A loop of cables lies in the bottom of a robot's base and slides about as the robot swivels, up to 170° each way. Below it is a round hand opening in the iron casting, 172 mm across, with a rough cast edge. The loop must not chafe on that edge, nor catch on it.

Heights run upward from the machined face round the opening's underside. The casting's upper edge is at 15 mm. A recess of 180 mm diameter is cut 2.3 mm up into the face from below. A flat cover closes the opening later, with its top 0.8 mm below the face. Whatever you design goes in from below, after the cables, and comes out again for service without tools once the cover is off. Dry, clean air; a little cable grease. One per robot, 300 robots a year.

Cables sliding for years want a smooth, slippery edge that doesn't depend on the casting. I line the opening with an acetal ring, turned from tube; 300 a year doesn't pay for a mould.

The ring is 169 mm outside, which leaves 1.5 mm all round to the rough iron. It is 22 mm tall. Standing on the cover, its top is at 21.2 mm, so the loop rides 6 mm above the cast edge. The wall is 7 mm, enough for a 3 mm radius on both sides of the top, which makes it almost fully round.

A 3 mm thick foot flange, 179.5 mm across, drops into the recess. Between recess and cover there is 3.1 mm, so the flange is held with 0.1 mm of play and needs no screws. With the cover off, the ring drops out by hand. The bore stays 155 mm.

The part in OpenSCAD (millimetres):

```openscad
// Floor guard. z = 0 is the underside of its foot flange, which stands on the cover, 0.8 mm below the casting's machined face.

$fn = 360;

LEAD = 0.5;

// Floor guard
bore = 155;
d = 169;
height = 22;
edge = 3;
seat = 180;
flange = 3;

inner = bore / 2;
outer = d / 2;

function arc(x, y, r, from, to, steps = 24) =
    [for (i = [0:steps])
        let (a = from + (to - from) * i / steps)
        [x + r * cos(a), y + r * sin(a)]];

// The half section (radius, height).
module floor_guard_section() {
    polygon(concat(
        [[inner + LEAD, 0],
         [(seat - 0.5) / 2, 0],
         [(seat - 0.5) / 2, flange],
         [outer, flange]],
        arc(outer - edge, height - edge, edge, 0, 90),
        arc(inner + edge, height - edge, edge, 90, 180),
        [[inner, LEAD]]
    ));
}

rotate_extrude()
    floor_guard_section();
```
